On a robot's turning turret, a cable harness 44 mm thick must be held clear of the casting before it loops over to the arm. The bracket for this lies on a flat, level seat with two M8 threads, 175 mm from the turret's axis and 14 mm to either side of a radial line. The harness clamp has a foot of 88 × 20 mm that lies along that line, centred 286 mm from the axis, with two M6 screws 72 mm apart. About 3 kg of harness hang there; with starts and stops, count on 100 N in any direction. The hall is dusty and is cleaned damp. One goes on each of 300 robots a year.

Seat and clamp foot are level and in line, so a flat plate does the job and no bend is needed. It is cut by laser from 6 mm S235.

The worst bending is at the M8 screws: 100 N × 111 mm = 11 N m. The plate is 52 mm wide there, less two 9 mm holes, which leaves 34 × 6² / 6 = 204 mm³ and 54 MPa, well under the steel's 235.

Further out the moment falls, so the plate narrows to 34 mm at its end. It runs from 164 to 332 mm from the axis, 2 mm past the clamp's foot. The clamp's M6 threads are tapped straight into the 6 mm plate, so no nuts are needed underneath. Corners are rounded, edges tumbled, and a black powder coat keeps rust off; the threads are masked.

The model, in OpenSCAD:

```openscad
// Turret bracket.

$fn = 96;

CLEARANCE_M8 = 9;
CLAMP_FOOT = [88, 20, 4];
CLAMP_HOLES = 36;
TURRET_BRACKET_HOLES = [[175, 14], [175, -14]];
SHEET = 6;  // the cable brackets
TURRET_CLAMP = 286;  // from the turret's axis, which is the origin here
TURRET_BRACKET_TAPS = [[TURRET_CLAMP - CLAMP_HOLES, 0], [TURRET_CLAMP + CLAMP_HOLES, 0]];
TAP_SIZE = 6;
CORNER = 9;
eps = 0.01;

module turret_bracket_blank() {
    start = TURRET_BRACKET_HOLES[0][0] - 11;
    end = TURRET_CLAMP + CLAMP_FOOT[0] / 2 + 2;
    offset(r = CORNER) offset(delta = -CORNER)
        polygon([[start, -26], [start + 45, -26], [end, -17], [end, 17], [start + 45, 26], [start, 26]]);
}

module holes(points, diameter) {
    for (p = points)
        translate([p[0], p[1], -eps])
            cylinder(d = diameter, h = SHEET + 2 * eps);
}

difference() {
    linear_extrude(SHEET) turret_bracket_blank();
    holes(TURRET_BRACKET_HOLES, CLEARANCE_M8);
    holes(TURRET_BRACKET_TAPS, TAP_SIZE);
}
```
